Make a leaf-shaped tray for a toy's solar cell, hinged at its short edge. A child fits the cell. Datum: the hinge axis, which lies in the tray's top face.

- Cell: 68 × 43 × 2.5 mm, 11 g, starting 8 mm from the axis.
- Hinge link: 4.4 mm thick, centred, its nose reaching 6.2 mm from the axis. 4.85 mm trunnions reach 4.1 mm to each side. An O-ring on each trunnion needs a 1.2 mm gap beside the link's recessed faces, so the tray's faces belong 2.4 mm from the centre.
- Contact springs: 5.6 mm across, on the axis, 5.4 to 14 mm to each side. Leads are pushed between their turns.
- A cover block closes the hinge from above with four barbed plugs, 3.2 mm across the tray by 1.9 mm, 6.2 mm from the axis and 5.2 and 14.4 mm to each side. Their ledges are 5 mm down.
- Two 1.2 mm leads need holding underneath.

Stay within 95 mm of the axis and 35 mm to each side. 50,000 a year.

The cell is brittle and has no holes, so it should slide in and not be bent. Six hooks, two on each long side and two at the far end, reach 1.3 mm over its edge, 2.6 mm above the plate. It enters from the hinge end, and the cover block then shuts it in. Slits beside the hooks let them give.

The plate is a 1.6 mm ABS leaf, about 62 mm at its widest. Windows under the hooks let the core form their lips, so the mould needs no slides.

At the hinge the tray has the lower halves of four knuckles. The inner pair seats the trunnions, and its faces fall back at the parting so that the O-rings ride in on a ramp. The springs rest only at their ends, in the inner and outer knuckles. Their middles stay bare, where the leads go in.

Bosses below the plate take the block's plugs. A row of 1 mm slots underneath pinches the leads, so a tug doesn't reach the springs.

CAD program (build123d, mm):

```python
"""Panel holder. A leaf; the cell slides under its six hooks from the hinge's end."""

import math
from build123d import *

DRAFT = 1
LEAST_DRAFT = 0.7
BARB = 0.35
SLIT = 1
PLUG_W = 3.2
PLUG_T = 1.9
PIVOT_D = 5
LINK_NOSE = 6.2
TRUNNION_END = 4.2
LEAD_IN = (0.45, 1.2)
CELL_L, CELL_W, CELL_T, CELL_GAP = 68, 43, 2.5, 8
PLATE_T, KNUCKLE_R, KNUCKLES = 1.6, 4.7, ((2.4, 6.2), (12.8, 17))
COIL_D, COIL_WIRE, COIL_TURNS, COIL_PITCH, COIL_START = 5.6, 0.5, 14, 0.58, 5.4
HOLDER_EDGE = [(-3.6, 17, 0), (-3.6, 24, 3.5), (-22.5, 24, 0), (-33, 29, 20), (-42.5, 31.4, 7), (-51, 25.6, 8), (-59, 24, 0), (-79, 23.6, 6), (-81.6, 12.4, 0), (-78.5, 12.2, 0), (-86, 7.4, 10), (-89.6, 0, 4)]
HOOK_XS, HOOK_Y, HOOK_W, HOOK_T, HOOK_LIP, SLIT_W = (-23.5, -57.7), 10, 3.4, 1.3, 1.4, 1.2
SIDE_SLOT, TIP_SLOT, SLOT_W = (-51, -30), 5.5, 2.2
BLOCK_PLUG_L = 5
BLOCK_PLUGS = [(-6.2, y) for y in (-14.4, -5.2, 5.2, 14.4)]
CLEAT_XS = (-24, -20, -16)
CLEAT_Y = -16


def sin(degrees):
    return math.sin(math.radians(degrees))


def tan(degrees):
    return math.tan(math.radians(degrees))


def rect(x0, x1, y0, y1, corner=0):
    return [(x0, y0, corner), (x1, y0, corner), (x1, y1, corner), (x0, y1, corner)]


def both_sides(half):
    """An outline that is symmetric about X, from its upper half."""
    return [*half, *((x, -y, *r) for x, y, *r in half[::-1] if y)]


def outline(points, inset=0.0, smooth=False):
    """A sketch through (x, y) or (x, y, corner radius), drawn in by inset."""
    ring = [Vector(p[0], p[1]) for p in points]
    hand = math.copysign(1, sum(a.cross(b).Z for a, b in zip(ring, ring[1:] + ring[:1])))
    moved = []
    for a, b, c in zip(ring[-1:] + ring, ring, ring[1:] + ring[:1]):
        u, v = (Vector(0, 0, hand).cross(w).normalized() for w in (b - a, c - b))
        moved.append(b + (u + v) * (inset / (1 + u.dot(v))))
    if smooth:
        return Face(Wire([Edge.make_spline(moved, periodic=True)]))
    corners = []
    for a, b, c, p in zip(moved[-1:] + moved, moved, moved[1:] + moved[:1], points):
        u, v, r = (a - b).normalized(), (c - b).normalized(), p[2] if len(p) > 2 else 0
        half = u.get_angle(v) / 2
        corners.append((b + u * (r / tan(half)), b + (u + v).normalized() * (r / sin(half) - r), b + v * (r / tan(half))) if r else (b,))
    edges = []
    for here, after in zip(corners, corners[1:] + corners[:1]):
        edges += [Edge.make_three_point_arc(*here)] if len(here) > 1 else []
        edges.append(Edge.make_line(here[-1], after[0]))
    return Face(Wire(edges))


def pad(points, z0, z1, on=Plane.XY, draft=0, smooth=False, mode=Mode.ADD):
    """Extrudes an outline from z0 to z1; with draft it narrows toward z1."""
    start = on.offset(z0) * outline(points, 0, smooth)
    if draft:
        loft([start, on.offset(z1) * outline(points, abs(z1 - z0) * tan(draft), smooth)], ruled=True, mode=mode)
    else:
        extrude(start, z1 - z0, dir=on.z_dir, mode=mode)


def lathe(profile, on=Plane.XY):
    """A solid of revolution about the plane's normal, from (radius, height) points; a list among them is a smooth curve."""
    runs = [[(r, 0, z) for r, z in (p if isinstance(p, list) else [p])] for p in profile]
    edges = []
    for run, after in zip(runs, runs[1:] + runs[:1]):
        edges += [Edge.make_spline(run)] if len(run) > 1 else []
        edges.append(Edge.make_line(run[-1], after[0]))
    return on * Solid.revolve(Face(Wire(edges)), 360, Axis.Z)


def turn(profile, on=Plane.XY, mode=Mode.ADD):
    add(lathe(profile, on), mode=mode)


def peg(d, z0, z1, on=Plane.XY, lead=0.0, draft=0, mode=Mode.ADD):
    """A round pin or hole from z0 to z1, with draft and a lead-in toward z1."""
    r, way = d / 2 - abs(z1 - z0) * tan(draft), math.copysign(lead, z1 - z0)
    turn([(0, z0), (d / 2, z0), *([(r, z1 - way)] if lead else []), (r - lead, z1), (0, z1)], on, mode)


def at(x, y, on=Plane.XY):
    return Plane(on.from_local_coords((x, y, 0)), on.x_dir, on.z_dir)


def fork_hole(start, ledge, end, on=Plane.XY, draft=0):
    """A hole right through, which is wider beyond its ledge."""
    for z, half in ((start, PLUG_W / 2), (end, PLUG_W / 2 + BARB + 0.05)):
        pad(rect(-half, half, -PLUG_T / 2, PLUG_T / 2), ledge, z, on, -draft, mode=Mode.SUBTRACT)


def crosswise(x, y):
    return at(x, y, Plane.XY).rotated((0, 0, 90))


ALONG_Y = Plane((0, 0, 0), x_dir=(1, 0, 0), z_dir=(0, 1, 0))


def knuckle_ramps():
    """Where the halves of the inner knuckles meet, their faces fall back, so that the friction rings ride in on a ramp."""
    face, (deep, long) = KNUCKLES[0][0], LEAD_IN
    with BuildPart(mode=Mode.PRIVATE) as ramps:
        pad(both_sides([(face + deep, 0), (face, long), (-face, long), (-face - deep, 0)]), -KNUCKLE_R - 0.2, KNUCKLE_R + 0.2, Plane.YZ)
    return ramps.part


def knuckle_seats():
    """The room of the trunnions and of the spring terminals, along the hinge's axis."""
    with BuildPart() as seats:
        for way in (1, -1):
            peg(PIVOT_D, way * KNUCKLES[0][0], way * TRUNNION_END, ALONG_Y)
            for y0, y1 in ((COIL_START - 0.1, KNUCKLES[0][1]), (KNUCKLES[1][0], COIL_START + COIL_TURNS * COIL_PITCH + COIL_WIRE + 0.1)):
                peg(COIL_D + 0.1, way * y0, way * y1, ALONG_Y)
    return seats.part


def knuckles(keep):
    with BuildPart() as halves:
        for y0, y1 in KNUCKLES:
            for way in (1, -1):
                turn([(0, way * y0), (KNUCKLE_R - 0.3, way * (y0 + 0.06)), (KNUCKLE_R, way * (y0 + 0.35)), (KNUCKLE_R, way * (y1 - 0.35)), (KNUCKLE_R - 0.3, way * (y1 - 0.06)), (0, way * y1)], ALONG_Y)
        split(bisect_by=Plane.XY, keep=keep)
    return halves.part


def hook_places():
    """Each hook's plane: on the cell's edge, with Y pointing away from the cell."""
    sides = [Plane((x, way * (CELL_W / 2 + 0.1), 0), x_dir=(way, 0, 0), z_dir=(0, 0, 1)) for x in HOOK_XS for way in (1, -1)]
    return sides + [Plane((-CELL_GAP - CELL_L - 0.1, way * HOOK_Y, 0), x_dir=(0, 1, 0), z_dir=(0, 0, 1)) for way in (1, -1)]


under, end = CELL_T + 0.1, -CELL_GAP - CELL_L
with BuildPart() as holder:
    pad(both_sides(HOLDER_EDGE), 0, -PLATE_T)
    pad(rect(end + 0.8 - SLOT_W, end + 0.8, -TIP_SLOT, TIP_SLOT, 0.4), 0, -PLATE_T, mode=Mode.SUBTRACT)
    pad(rect(-LINK_NOSE - 0.4, 0, -KNUCKLES[0][0], KNUCKLES[0][0]), 0, -PLATE_T, mode=Mode.SUBTRACT)
    add(knuckles(Keep.BOTTOM))
    for way in (1, -1):
        for x0, x1 in ((-20, -8), (-74, -62)):
            pad(rect(x0, x1, way * (CELL_W / 2 + 0.1), way * (CELL_W / 2 + 1.2)), 0, 1)
        pad(rect(end - 1.2, end - 0.1, way * (HOOK_Y + 4), way * (CELL_W / 2 - 1.5)), 0, 1)
        pad(rect(*SIDE_SLOT, way * (CELL_W / 2 - 0.8), way * (CELL_W / 2 - 0.8 + SLOT_W), 0.4), 0, -PLATE_T, mode=Mode.SUBTRACT)
        for x in (HOOK_XS[0] + (HOOK_W + SLIT_W) / 2, HOOK_XS[1] - (HOOK_W + SLIT_W) / 2):
            pad(rect(x - SLIT_W / 2, x + SLIT_W / 2, way * (CELL_W / 2 - HOOK_LIP), way * 27), 0, -PLATE_T, mode=Mode.SUBTRACT)
        pad(rect(end + HOOK_LIP, -90, way * (HOOK_Y + HOOK_W / 2), way * (HOOK_Y + HOOK_W / 2 + SLIT_W)), 0, -PLATE_T, mode=Mode.SUBTRACT)
    for place in hook_places():
        pad(rect(-HOOK_W / 2, HOOK_W / 2, 0, HOOK_T), 0, under + 1.1, place, LEAST_DRAFT)
        pad(rect(-HOOK_W / 2 + 0.1, HOOK_W / 2 - 0.1, -HOOK_LIP, 0.5), under, under + 1.1, place)
        pad(rect(-HOOK_W / 2 - 0.1, HOOK_W / 2 + 0.1, -HOOK_LIP - 0.3, 0), 0, -PLATE_T, place, mode=Mode.SUBTRACT)
    pad(rect(CLEAT_XS[0] - 2, CLEAT_XS[-1] + 2, CLEAT_Y - 0.8, CLEAT_Y + 0.8), -PLATE_T, -PLATE_T - 2.2)
    for x in CLEAT_XS:  # each slot is narrower than a lead
        pad(rect(x - SLIT / 2, x + SLIT / 2, CLEAT_Y - 1, CLEAT_Y + 1), -PLATE_T, -PLATE_T - 2.2, mode=Mode.SUBTRACT)
    for place in BLOCK_PLUGS:
        pad(rect(-2.8, 2.8, -2.1, 2.1, 0.8), -1, -BLOCK_PLUG_L, crosswise(*place), DRAFT)
        fork_hole(0, -BLOCK_PLUG_L, -BLOCK_PLUG_L - 1, crosswise(*place), LEAST_DRAFT)
    add([knuckle_seats(), knuckle_ramps()], mode=Mode.SUBTRACT)

result = holder.part
```
